Our benchtop water purifier deionises water in replaceable modules of mixed-bed resin. Each needs a body with two upright chambers, 84 mm between axes: water goes down one and up the other. Two modules per machine make 1,000 bodies a year.

Heights count from the foot's joint faces. The PP foot offers two rings, 72.4 to 79.6 mm across, and a channel 6 mm wide between its sumps, which the body must close from above. The PP lid's rings are 60.8 to 67.8 mm across, at height 292. Both joints are permanent.

Porous discs, 3 mm thick, hold the resin in each chamber: 72 mm across below, 60 mm above. Posts back them from outside: the foot's reach up to height 3.3 mm, the lid's down to 288.7 mm. No bead may get past them, and joining the ends mustn't harm them. Resin volume: at least 1.8 L.

A module has 168 mm along its row and 46 mm from the axes' plane to the pre-filters. Pressure is 3 bar, 9 bar at proof, at 5 to 35 °C.

Round chambers carry pressure with the least wall, and PP suits pure water and can be hot-plate welded to the PP lid and foot. The body is injection moulded.

Long cores need draft, so each cylinder tapers by 1°, from 77.3 mm outside near the foot to 67.8 mm at the lid. The wall stays 3.5 mm. Hoop stress is greatest at the wide end: 0.3 x 35.2 / 3.5 = 3.0 MPa, or about 9 MPa at proof, against about 30 MPa at which PP yields.

Between the discs lie 279 mm of bed in each cylinder, 1.9 L in all.

The discs sit at least 3.3 mm behind the weld faces, out of the hot plate's reach. Their seats taper to 0.4 mm less than the disc, so the rim is gripped and beads can't pass. Ledges stop the discs toward the bed; the water pushes one disc in each chamber the other way, and there the posts of the foot and lid stop it.

A 3 mm web joins the cylinders near the foot and roofs the 6 mm channel, whose side walls are welded too. Welding melts 1.5 mm at each end, so the body is moulded that much longer and finishes at 292 mm.

The part in FreeCAD (millimetres):

```python
"""Module body."""

import FreeCAD as App
import Part
from FreeCAD import Vector
from math import cos, radians, sin, tan

MOULD_DRAFT = 1
TWIN = 84
CAN_R = 39
CAN_H = 292
CAN_WALL = 3.5
PLATE_R = 40
PLATE = 3
CHANNEL = 6
DISC_D = (72, 60)
DISC = 3
DISC_SUNK = 3.5
MELT = 1.5
BEAD = 1.2
DISC_SEAT = [d - 0.4 for d in DISC_D]  # the tapered seats grip the discs, so that no bead gets past
LEDGE_Z = CAN_H - DISC_SUNK - DISC


def turned(*profile):
    points = [Vector(r, 0, z) for r, z in profile]
    face = Part.Face(Part.makePolygon(points + points[:1]))
    return face.revolve(Vector(0, 0, 0), Vector(0, 0, 1), 360)


def drafted(width, length, z, height):
    """A bar along y, width wide at z and narrower by the draft at z + height"""
    a = width / 2
    b = a - abs(height) * tan(radians(MOULD_DRAFT))
    points = [Vector(x, -length / 2, h) for x, h in ((-a, z), (a, z), (b, z + height), (-b, z + height))]
    return Part.Face(Part.makePolygon(points + points[:1])).extrude(Vector(0, length, 0))


TWINS = [Vector(0, side * TWIN / 2, 0) for side in (-1, 1)]


def can_r(z):
    return CAN_R - z * tan(radians(MOULD_DRAFT))


LOWER_LAND, UPPER_LAND = (DISC_D[0] / 2 + 0.2, PLATE_R - 0.2), (can_r(CAN_H) - CAN_WALL, can_r(CAN_H))  # inner and outer radius of the welds


def figure_eight(r):
    x, y = r * cos(radians(45)), TWIN / 2 - r * sin(radians(45))
    waist = TWIN / 2 - y / cos(radians(45))
    edges = []
    for side in (-1, 1):
        start, end = Vector(side * x, side * y, 0), Vector(-side * x, side * y, 0)
        edges.append(Part.Arc(start, Vector(0, side * (TWIN / 2 + r), 0), end).toShape())
        edges.append(Part.Arc(end, Vector(-side * waist, 0, 0), Vector(-side * x, -side * y, 0)).toShape())
    return Part.Face(Part.Wire(edges))


def make_module_body(welded=True):
    """Two cylinders of mixed-bed resin, each between two porous discs that lie well back from the welds; the resin is not drawn, simplified

    It is moulded longer by MELT at each end. The welder's stops bring the module to its drawn height, and the melt rolls into a bead on both sides.
    """
    melt = 0 if welded else MELT
    (inner, outer), seat, top = LOWER_LAND, DISC_SUNK + DISC, CAN_H + melt

    # the web between the cylinders
    web = figure_eight(PLATE_R).extrude(Vector(0, 0, PLATE))
    for place in TWINS:
        web = web.cut(Part.makeCylinder(inner + 1, PLATE + 2, place - Vector(0, 0, 1)))
    web.translate(Vector(0, 0, DISC_SUNK))

    # the channel's walls
    walls = drafted(CHANNEL + 2 * CAN_WALL + 0.1, TWIN - 2 * inner - 2, DISC_SUNK, -(DISC_SUNK + melt))

    rings = [turned((inner, -melt), (outer, -melt), (outer + 0.1, DISC_SUNK), (outer, seat), (can_r(3 * seat), 3 * seat), (can_r(top), top), (UPPER_LAND[0], top),
                    (DISC_SEAT[1] / 2, LEDGE_Z), (DISC_D[1] / 2 - 1.5, LEDGE_Z), (DISC_D[1] / 2 - 1.4, LEDGE_Z - 1), (can_r(LEDGE_Z - 3) - CAN_WALL, LEDGE_Z - 3),
                    (can_r(seat) - CAN_WALL, seat), (DISC_SEAT[0] / 2, seat))]
    if welded:
        for (a, b), z, up in ((LOWER_LAND, 0, MELT), (UPPER_LAND, CAN_H, -MELT)):
            rings.append(turned((a - BEAD, z), (b + BEAD, z), (b + BEAD, z + up), ((a + b) / 2, z + 3.5 * up), (a - BEAD, z + up)))

    body = web.multiFuse([walls] + [ring.translated(place) for place in TWINS for ring in rings]).removeSplitter()
    channel = drafted(CHANNEL, TWIN, -melt, DISC_SUNK + melt)
    return body.cut(channel).removeSplitter()


result = make_module_body()
Part.show(result)
```
